Design the piece that holds a gearmotor between the two cheeks of a wheel carrier. All positions are from the gearbox's face and axis.

- Gearbox: 36 mm across; pilot 22 mm, 2 mm high; four M3 threads 7 mm deep on a 28 mm circle; 8 mm shaft with a 10 mm collar.
- A coupling 26 mm across turns on the shaft, beginning 7 mm from the gearbox's face.
- The cheeks' inner faces are 38 mm apart. Each has a pocket 1.5 mm deep, 5.55 × 32.15 mm with 2.6 mm corners, its middle 3 mm from the gearbox's face. M3 screws come through the floors 12 mm above and below the axis and reach 5.5 mm further.
- Pivot nuts inside the cheeks leave 42 mm of height.
- Torque is 6.3 N m for 0.2 s at a stall, either way.
- The gearbox must sit within 0.2 mm of the wheel bearing's axis.
- 800 a year.

The coupling leaves 7 mm, so the plate is 6 mm thick and nothing may stand out of it. The coupling also reaches over the heads of the screws on the 28 mm circle, so the four M3 screws are countersunk.

Milled from 6061-T6, the body is 37 × 38 mm and stays clear of the cheeks' faces. Only a tongue at each end, 5.4 × 32 mm and 41 mm from tip to tip, enters the pockets and seats on their floors. Each tongue has two M3 threads 6.5 mm deep.

The gearbox centres in a 22.1 mm seat, 2.5 mm deep for the 2 mm pilot, so the gearbox bears on its face and not on the pilot's end. Behind it a 14 mm hole clears the 10 mm shaft collar.

At a stall each motor screw takes 6.3 N m / (4 × 14 mm) = 112 N, which the clamped face can hold by friction.

The model, in CadQuery:

```python
"""Motor plate. The gearbox lies on z = 0. Its screws are sunk in the other face, clear of the coupling."""

import cadquery as cq

PROFILE = 20
POST_Y = 48  # from an axle to each of its two posts
CLEAR = {2.5: 2.9, 3: 3.4, 4: 4.5, 5: 5.5, 6: 6.6}  # clearance holes, ISO 273
EDGE = 0.3  # edge break and lead-in of machined pieces
SUNK_HEAD = 6.72  # ISO 10642 M3
LINK_T = 5.6
PLAY = 0.2
BUSH_T = 1
SPACER_L = 5
LINK_OUT = POST_Y - PROFILE / 2 - SPACER_L - PLAY - BUSH_T  # faces, from the axle
LINK_IN = LINK_OUT - LINK_T
POCKET_FLOOR = 4.5
TONGUE_L, TONGUE_H, TONGUE_R, TONGUE_STEP = 32, 2, 2.5, 0.3  # milled on the plates' edges; in their pockets they put bearing and gearbox in line
CHEEK_OUT = LINK_IN - BUSH_T - PLAY
PLATE_W, PLATE_H, PLATE_SCREW, PLATE_TAP = 2 * (CHEEK_OUT - POCKET_FLOOR), 38, 12, 6.5
MOTOR_PLATE_T = 6
PILOT_SEAT, PILOT_DEEP, SHAFT_HOLE = 22.1, 2.5, 14  # in the motor plate, for the pilot of a 36 mm planetary gearbox
MOTOR_PCD = 28


def tongue(thick):
    """A plate's tongue, from one end of the plate to the other."""
    return (
        cq.Workplane("XY", origin=(0, 0, -thick / 2))
        .box(PLATE_W, TONGUE_L, thick - 2 * TONGUE_STEP)
        .edges("|X")
        .fillet(TONGUE_R)
    )


def carrier_plate(thick):
    """Stands in the pockets of both cheeks, with two M3 threads in each tongue."""
    plate = (
        cq.Workplane("XY", origin=(0, 0, -thick / 2))
        .box(PLATE_W - 2 * TONGUE_H, PLATE_H, thick)
        .union(tongue(thick))
        .faces("<X or >X")
        .edges()
        .chamfer(EDGE)
    )
    for end in ("<X", ">X"):
        plate = (
            plate.faces(end)
            .workplane(origin=(0, 0, -thick / 2))
            .rarray(2 * PLATE_SCREW, 1, 2, 1)
            .hole(3, PLATE_TAP)
        )
    return plate


result = (
    carrier_plate(MOTOR_PLATE_T)
    .faces(">Z")
    .workplane(origin=(0, 0, 0))
    .cboreHole(SHAFT_HOLE, PILOT_SEAT, PILOT_DEEP)
    .faces(">Z")
    .edges("%CIRCLE")
    .chamfer(EDGE)
    .faces("<Z")
    .workplane(origin=(0, 0, 0))
    .polarArray(MOTOR_PCD / 2, 0, 360, 4)
    .cskHole(CLEAR[3], SUNK_HEAD, 90)
)
```
